- Job: the lower deck of a six-legged robot's body. It ties six hip servos together and lets the electronics in from below.
- Datum: body centre; angles from x.
- Servos: axes at radius 118 mm, at 30, 90, 150 degrees and so on. Each has a 12 mm boss, 2 mm high, on its axis and two M2 threads at radius 97, 6.5 mm either side. A servo must slide out radially with its leg.
- Side walls at 0, 60, 120 degrees and so on: a 2.2 mm peg at radius 104 and M2 threads 21 mm either side of it.
- Electronics on a 204 mm carrier below: they pass within a 178 mm circle. Six M3 screws hold it at radius 96.5, in line with the walls.
- Room: a hip bar 19 mm wide (19.3 mm level with the servos' lower face, where its fillets run out), its near face 24 mm from each servo axis, swings from -60 to +65 degrees.
- Load: 76 N in the plate's plane at each servo.
- Dry sand, indoors. Two a year.

Everything this plate meets lies in one plane, so it is a laser-cut flat blank with no bends. I choose 2 mm 5052-H32: as thick as the servo's boss is high, and ample for 76 N in its own plane.

The outline is a hexagon 232 mm across flats. At 65 degrees of swing the hip bar's corner passes its edge with 0.3 mm to spare, so it can't grow. A 12.2 mm slot runs from each servo axis out through the corner. It locates the 12 mm boss sideways and lets servo and leg slide out together.

The central hole is 182 mm, 2 mm clear of the electronics all round. The M2 holes are countersunk from below, so the heads lie flush. Two millimetres is little for an M3 thread, so the six carrier holes are 4.2 mm, for self-clinching nuts. They leave 3.4 mm of metal to the central hole. The plate is anodised.

CAD program (FreeCAD, mm):

```python
"""Bottom plate, the way up it is fitted. Its lower face lies on z = 0; the body's centre is 17 mm above that, on the z axis."""

import math

import FreeCAD as App
import Part
from FreeCAD import Vector

SERVO_NOSE = 10
BOSS_D = 12
SERVO_SCREWS = [(-21, -6.5), (-21, 6.5)]
M2_CLEAR = 2.4
M2_SINK = 4.5
BODY_FLATS = 232
PLATE_T = 2
PLATE_CORNER = 2
HIP_RADIUS = 118
CORNERS, SIDES = range(30, 390, 60), range(0, 360, 60)
SIDE_AT = 104
HOLE_PITCH = 21
SMALL_HOLE = 2.5
HATCH_D = 182
TRAY_SCREW_AT = 96.5
CLINCH_D = 4.2
UP = Vector(0, 0, 1)


def turned(points, angles):
    """The points, repeated round the z axis."""
    return [App.Rotation(UP, a).multVec(Vector(x, y, 0)) for a in angles for x, y in points]


def hole(at, d):
    return Part.makeCylinder(d / 2, PLATE_T, at)


def countersink(at, d, head):
    return Part.makeCone(head / 2, d / 2, (head - d) / 2, at)


def servo_holes():
    return turned([(HIP_RADIUS + x, y) for x, y in SERVO_SCREWS], CORNERS)


def side_screw_holes():
    return turned([(SIDE_AT, -HOLE_PITCH), (SIDE_AT, HOLE_PITCH)], SIDES)


def tray_screw_holes():
    return turned([(TRAY_SCREW_AT, 0)], SIDES)


def leg_slot():
    r = (BOSS_D + 0.2) / 2
    end = HIP_RADIUS + 2 * SERVO_NOSE
    arc = Part.Arc(Vector(HIP_RADIUS, r, 0), Vector(HIP_RADIUS - r, 0, 0), Vector(HIP_RADIUS, -r, 0)).toShape()
    lines = Part.makePolygon([Vector(HIP_RADIUS, -r, 0), Vector(end, -r, 0), Vector(end, r, 0), Vector(HIP_RADIUS, r, 0)])
    return Part.Face(Part.Wire([arc] + lines.Edges)).extrude(UP * PLATE_T)


def body_plate():
    corners = turned([(BODY_FLATS / 2 / math.cos(math.radians(30)), 0)], CORNERS)
    body = Part.Face(Part.makePolygon(corners + corners[:1])).extrude(UP * PLATE_T)
    slot = leg_slot()
    for a in CORNERS:  # a leg slides out with its swing servo
        body = body.cut(slot.rotated(Vector(0, 0, 0), UP, a))
    # the upright edges where the slots meet the flats
    tips = [e for e in body.Edges if math.hypot(e.CenterOfMass.x, e.CenterOfMass.y) > HIP_RADIUS + SERVO_NOSE]
    body = body.makeFillet(PLATE_CORNER, tips)
    holes = [hole(p, M2_CLEAR) for p in servo_holes() + side_screw_holes()]
    holes += [hole(p, SMALL_HOLE) for p in turned([(SIDE_AT, 0)], SIDES)]
    return body.cut(holes)


plate = body_plate()
plate = plate.cut([hole(Vector(0, 0, 0), HATCH_D)] + [hole(p, CLINCH_D) for p in tray_screw_holes()])
plate = plate.cut([countersink(p, M2_CLEAR, M2_SINK) for p in servo_holes() + side_screw_holes()])

result = plate
Part.show(result)
```
